A servo motor is bolted to the outside of a belt housing and shifts sideways to tighten the belt. Inside, this part takes the motor's screws and is drawn along with it. Datum: the motor's axis, at the wall's inner face; y is the tightening direction.
- Four M4 screws at y ±24.75, z ±24.75, through slots in the wall, reaching 6 mm past it.
- The motor goes in with its pulley fitted; the pulley's rim is 33 mm in diameter.
- Guide pocket along y: 57 mm high, 7 mm deep.
- An M3 tensioning screw lies along y at z 0, 3 mm from the wall. Its tip is at y 26, and the housing's end cover begins at y 40.
- Adjustment ±2 mm; pull 150 N.
- Dry, closed housing.
- 300 a year.

One threaded plate saves holding four loose nuts in a closed housing. The screws reach 6 mm in, so the plate is 6 mm thick, 1.5 times the M4 diameter, which is sound in 6061. Laser cutting gives the outline; the threads are drilled and tapped in a jig.

Its height of 56.4 mm leaves 0.3 mm each side in the pocket, so the plate slides but cannot turn. The 36 mm hole lets the pulley's rim through with 1.5 mm all round.

Along y it runs from −30 to 33. The longer side takes the M3 thread in its edge, 9.5 mm deep. The screw engages 7 mm at mid adjustment, and 5 to 9 mm over the whole range, without reaching the bottom. The plate stays 5 mm from the end cover when fully drawn. The thread sits in the middle of the thickness, with 1.5 mm of metal on each side.

The part in build123d (millimetres):

```python
"""Tension plate. The motor's screws go into this plate, which slides behind the housing's front wall.

X is the brief's y, the tightening direction, and Y is the brief's z. Z runs from the wall's inner face into the housing.
"""

from build123d import *

PITCH = {2.5: 0.45, 3: 0.5, 4: 0.7, 5: 0.8, 6: 1}
TENSION_T, TENSION_Y, TENSION_H, TENSION_BORE, TENSION_THREAD = 6, (-30, 33), 56.4, 36, 9.5
BOLT_CIRCLE = 70
MOTOR_SCREWS = [(i * BOLT_CIRCLE / 8**0.5, s * BOLT_CIRCLE / 8**0.5) for i in (-1, 1) for s in (-1, 1)]
DOWN = (Align.CENTER, Align.CENTER, Align.MAX)


def facing(point, way):
    """A place whose Z points along way."""
    return Plane(origin=point, z_dir=way).location


def on_end(x, spots, way=1):
    """Places (y, z) on a face across X that looks along way."""
    return [facing((x, y, z), (way, 0, 0)) for y, z in spots]


def on_flat(z, spots, way=1):
    return [facing((x, y, z), (0, 0, way)) for x, y in spots]


def pilot_depth(size, thread):
    """How deep the tap drill goes under a blind thread."""
    return thread + 2 * PITCH[size]


def holes(places, d, depth):
    with Locations(*places):
        Cylinder(d / 2, depth, align=DOWN, mode=Mode.SUBTRACT)


def tapped(places, size, thread):
    holes(places, size, thread)
    holes(places, size - PITCH[size], pilot_depth(size, thread))


with BuildPart() as plate:
    with BuildSketch():
        with Locations((sum(TENSION_Y) / 2, 0)):
            RectangleRounded(TENSION_Y[1] - TENSION_Y[0], TENSION_H, 2)
        Circle(TENSION_BORE / 2, mode=Mode.SUBTRACT)
    extrude(amount=TENSION_T)
    holes(on_flat(TENSION_T, MOTOR_SCREWS), 4, TENSION_T)
    tapped(on_end(TENSION_Y[1], [(0, TENSION_T / 2)]), 3, TENSION_THREAD)

result = plate.part
```
